- Closes the battery bay at the tail of a small quadcopter. It is opened by finger at every charge.
- Datum: hinge axis; y points out of the bay, z up.
- Hinge pin: 1.5 mm, held in the body at both ends.
- Opening: 28.6 mm wide from z = 1.2 to 17.7, about 22.4 mm wide below that. A step at y = 0.7 backs the door; the body's outer face is at y = 1.8.
- Lintel: underside at z = 17.7, inner edge at y = -0.7, with a thumb recess of 7.4 mm radius outside.
- Cell: rear end at y = -3.6, underside at z = 1.7, top at z = 10.2, or 11.7 when swollen. A foam pad on the door, 12 x 5 x 5 mm free, presses it home.
- Free room behind the lintel, above the cell: 8.6 mm wide, back to y = -9.7.
- It must swing about 120°, clear of the cell's path. The bay's floor ends at y = -2.1, with its underside at z = -1.7.
- 100,000 a year.

The door must latch without tools or loose parts, so the spring is moulded into it. ABS is stiff enough for a 1.08 mm panel and springy enough for the catch. The panel is 28.1 mm wide, 0.25 mm clear at each side, and flush with the body.

A straight latch arm in this height would be short and stiff. I fold it into a hairpin 7 mm wide and 1.1 mm thick, which reaches back over the cell and returns. The bend has a 0.7 mm inside radius to spread the strain, and stays just above a swollen cell. A barb overlaps the lintel by 0.7 mm. A tab stands 3.8 mm out in the thumb recess; pressing it down at its middle frees the barb at an estimated 2 N (ABS at 2300 MPa), to be tested. The foam then pushes the door open.

Two knuckles, each 4 mm wide, turn on the pin in 1.66 mm holes. A plain panel's inner face would stand 0.11 mm into these holes and leave 1.55 mm for the pin, so the 1.66 mm bore runs through the panel's foot too, across its whole width. The knuckles' heels meet the bay's floor and stop the door at 120°. A knuckle of 1.8 mm radius would stand 0.1 mm into the cell's path; at 1.6 mm the tops pass 0.1 mm below it, which leaves 0.77 mm of wall round the pin's holes.

CAD program (build123d, mm):

```python
"""Battery door."""

import functools
import math
from build123d import *

KEEL_REAR = 34
LEDGE_X = 11
MOUTH_HALF = 14.3
MOUTH_TOP = 76.4
LINTEL_Y = 31.5
HINGE_Y = 32.2
HINGE_Z = 58.7
HINGE_D = 1.5
KNUCKLE_R = 1.6  # passes under the cell's path
KNUCKLE_W = 4
DOOR_T = 1.1
DOOR_GAP = 0.25
CATCH_W = 7
CATCH = 0.7
CATCH_T = 1.1
CATCH_TAB = 3.8
DOOR_INSIDE = DOOR_T - 0.02
CATCH_BEND, CATCH_R, CATCH_RISE = (-7.2, 13.7), 0.7, 22  # the centre of the catch's bend from the hinge, its inside radius, and the slope of the upper leg
CATCH_SILL = CATCH_BEND[1] - CATCH_R - 0.2  # of the door's window for the catch


def polar(r, angle):
    return r * math.cos(math.radians(angle)), r * math.sin(math.radians(angle))


def fin(xs, ys, zs, axis="z", draft=0.6):
    """A rib or block of these spans at its tip. Along the axis the span runs from the tip to the root, toward which it widens."""
    spans, k = [xs, ys, zs], "xyz".index(axis)
    tip, root = spans.pop(k)
    wires = []
    for level, grow in ((tip, 0), (root, abs(root - tip) * math.tan(math.radians(draft)))):
        (a0, a1), (b0, b1) = ((min(s) - grow, max(s) + grow) for s in spans)
        wires.append(Wire.make_polygon([(*p[:k], level, *p[k:]) for p in ((a0, b0), (a1, b0), (a1, b1), (a0, b1))]))
    return Solid.make_loft(wires, ruled=True)


def both(half):
    return -half, half


@functools.cache
def make_battery_door():
    """About its hinge."""
    face, top, half = KEEL_REAR - HINGE_Y, MOUTH_TOP - HINGE_Z - DOOR_GAP, MOUTH_HALF - DOOR_GAP
    inner, lintel, narrow = face - DOOR_INSIDE, LINTEL_Y - HINGE_Y, LEDGE_X - DOOR_GAP
    with BuildPart() as door:
        with BuildSketch(Plane.XZ.offset(-face)):
            Polygon((-narrow, 0), (narrow, 0), (narrow, 2.75), (half, 2.75), (half, top), (-half, top), (-half, 2.75), (-narrow, 2.75), align=None)
        extrude(amount=face - inner)
        for s in (1, -1):
            with BuildSketch(Plane.YZ.offset(s * (narrow - KNUCKLE_W / 2))):
                Circle(KNUCKLE_R)
                Polygon((0, -0.99), (3.1, -0.94), (3.1, 0.05), (1.2, 1), (1.2, KNUCKLE_R + 0.05), (0, KNUCKLE_R), align=None)  # the heel stops the door against the bay's floor
            extrude(amount=KNUCKLE_W / 2, both=True)
        Cylinder(HINGE_D / 2 + 0.08, 2 * half, rotation=(0, 90, 0), mode=Mode.SUBTRACT)  # the pin's bore, through the knuckles and the panel's foot
        add(fin(both(CATCH_W / 2 + 1), (inner - 0.1, face + 1), (CATCH_SILL, top + 1), "y"), mode=Mode.SUBTRACT)
        back, throat = ([Vector(CATCH_BEND) + polar(r, a) for a in (90 + CATCH_RISE, 180, 269)] for r in (CATCH_R + CATCH_T, CATCH_R))
        with BuildSketch(Plane.YZ):  # a hairpin spring whose round bend swings clear under the lintel; a finger presses its end down, and the barb leaves the lintel
            with BuildLine():
                ThreePointArc(*back)
                Polyline(back[0], (lintel - 3.4, top - 0.55), (lintel - 0.9, top + DOOR_GAP + CATCH), (lintel - 0.35, top + DOOR_GAP + CATCH), (lintel - 0.3, top),
                         (face + CATCH_TAB, top - 0.07), (face + CATCH_TAB, top - 1.1), (lintel - 2.3, top - 1.3), throat[0])
                ThreePointArc(*throat)
                Polyline(throat[-1], (face, CATCH_SILL + 0.1), (face, CATCH_SILL + 0.1 - CATCH_T), back[-1])
            make_face()
        extrude(amount=CATCH_W / 2, both=True)
    return door.part


result = make_battery_door()
```
